- Carries one rotor of a toy drone. Heights in mm from the shaft's lower end.
- Two bronze bushes, bored 1.54: the lower fills −0.2 to 2.3, the upper 10.0 to 12.5.
- Gear wheel between them: acetal, bored 1.45, from 3.0 to 9.97. It goes on from above and must stop at 3.0.
- Rotor hub: ABS, bored 1.28, from 12.5 to 17.7. It goes on last, after the upper bush.
- Wheel and hub must not slip at 9 mN m, the starting torque. The rotor pulls up with 0.53 N, and the shaft passes this to the wheel from below.
- It runs at up to 11,200 rpm, in dry weather.
- 800,000 a year.

At 800,000 a year a headed pin beats a turned one, since it wastes no metal. Stainless 304 wire needs no plating that could spoil the running fit.

The body is 1.5 mm, which gives 0.04 mm of play in the bushes. A collar 2.4 mm across and 0.5 mm thick, with its top at 3.0, stops the wheel and carries the rotor's pull. It holds as much metal as 1.3 mm of wire, an easy upset in one blow.

From 12.4 up, the shaft is 1.3 mm. The hub's seat needs a knurl, about 1.4 mm across, and on the thinner end that still passes through the wheel and the upper bush without scoring them. The wheel's seat is knurled too. At 9 mN m the thin end sees about 21 MPa in torsion.

The length is 17 mm, so the hub is gripped over about 4 mm. Both ends are chamfered by 0.15 mm.

The model, in CadQuery:

```python
"""Rotor shaft."""

import cadquery as cq

PLAY = 0.2
POD_H = 13.6
SHAFT_D, SHAFT_Z, SHAFT_L, STEP_D, COLLAR_D, COLLAR_T = 1.5, 1.2, 17, 1.3, 2.4, 0.5
BUSH_L = 2
FLANGE_T = 0.5
LOW_BUSH_Z = 3
HIGH_BUSH_Z = POD_H - 1.9


COLLAR_Z, STEP_Z = LOW_BUSH_Z + FLANGE_T + PLAY, HIGH_BUSH_Z + BUSH_L - 0.1  # the collar's underside and the thin end's start; like the bushes' heights, from SHAFT_Z below the shaft's lower end


def shaft_profile():
    """The wheel is pressed down on the collar. The hub's end is thinner, so that its knurl, 1.4 across, passes wheel and bush freely."""
    r, end, tip, collar, step = SHAFT_D / 2, STEP_D / 2, 0.15, COLLAR_Z - SHAFT_Z, STEP_Z - SHAFT_Z
    return [(0, 0), (r - tip, 0), (r, tip), (r, collar), (COLLAR_D / 2, collar), (COLLAR_D / 2, collar + COLLAR_T), (r, collar + COLLAR_T),
            (r, step - 0.2), (end, step), (end, SHAFT_L - tip), (end - tip, SHAFT_L), (0, SHAFT_L)]


def make_rotor_shaft():
    # its knurls under the wheel and the hub are drawn plain
    return cq.Workplane("XZ").polyline(shaft_profile()).close().revolve(360, (0, 0, 0), (0, 1, 0))


result = make_rotor_shaft()
```
